Power cables for a robot's wrist motors part at a round connector beside the elbow, and something must hold it. Coordinates start at the axis and flange face of a neighbouring motor, 60 mm square, which hangs below a 22 mm plate. The plate's side face has two M4 threads, 12 and 28 mm across and both 12 mm up. The connector stands upright with its axis 60 mm across and 22 mm out from that face. It has an M20 thread, a 30 mm flange that seats 27 mm up, and a plug that screws on from below. Plugging it in takes a push or pull of about 50 N. The bracket moves with the arm amid dust and spatter. 400 a year are required.

An upright face to screw to and a level seat for the connector make this a plain angle with one bend. I laser cut it from 2 mm DC01, bend it at 2 mm radius and zinc plate it.

The upright tab is 38 mm wide and takes both M4 screws. The shelf's upper face comes to 27 mm, and a 20.5 mm hole takes the connector. Round it the shelf is 36 mm wide, enough for the 30 mm flange above and the plug below.

The connector sits to one side of the tab, so the shelf is loaded sideways as well as outwards. A slanted outer edge keeps it about 32 mm deep where it leaves the tab. There 50 N × 22 mm on 32 × 2² / 6 = 21 mm³ gives about 50 MPa. The weakest section runs aslant, from the inside corner beside the tab to the slanted edge. It is 28 mm long and 27.5 mm from the connector's axis, so 50 N × 27.5 mm on 28 × 2² / 6 = 18.7 mm³ gives about 74 MPa. Soft sheet steel, which yields at 140 MPa or more, bears that without a rib.

The model, in CadQuery:

```python
"""Connector bracket. x runs across from the motor's axis, y up from its flange face, and z out from the plate's side face."""

import math
import cadquery as cq

CLEAR = {3: 3.4, 4: 4.5, 5: 5.5, 6: 6.6, 8: 9, 10: 11, 12: 13.5, 16: 18}

BRACKET_SPOTS = [(12, 12), (28, 12)]
BRACKET_T, BRACKET_TOP, HARNESS_PLUG_AT = 2, 23, (60, -22)

# The plate and its bend, whose inside radius is the sheet's thickness
r_in, r_out = BRACKET_T, 2 * BRACKET_T
back = BRACKET_TOP + r_out
diag = math.sqrt(0.5)
plate = (
    cq.Workplane("YZ")
    .moveTo(5, 0)
    .lineTo(BRACKET_TOP, 0)
    .threePointArc((BRACKET_TOP + r_out * diag, r_out - r_out * diag), (back, r_out))
    .lineTo(back - BRACKET_T, r_out)
    .threePointArc((BRACKET_TOP + r_in * diag, r_out - r_in * diag), (BRACKET_TOP, BRACKET_T))
    .lineTo(5, BRACKET_T)
    .close()
    .extrude(38)
    .edges("|Z and <Y")
    .fillet(3)
)
screw_holes = cq.Workplane("XY").pushPoints(BRACKET_SPOTS).circle(CLEAR[4] / 2).extrude(BRACKET_T)
plate = plate.cut(screw_holes)

# The upright flange with the harness plug's hole; a third number rounds that corner
u, v = HARNESS_PLUG_AT[0], -HARNESS_PLUG_AT[1]
corners = [(38, 5.5, 1), (u + 18, 5.5, 3), (u + 18, v + 18, 10), (u - 18, v + 18, 10), (0, 16, 6)]
flange = (
    cq.Workplane("XZ", origin=(0, back, 0))
    .polyline([(0, r_out), (38, r_out)] + [(x, z) for x, z, r in corners])
    .close()
    .moveTo(u, v)
    .circle(20.5 / 2)
    .extrude(BRACKET_T)
)
for x, z, r in corners:
    corner = cq.selectors.NearestToPointSelector((x, back - BRACKET_T / 2, z))
    flange = flange.edges("|Y").edges(corner).fillet(r)

result = plate.union(flange)
```
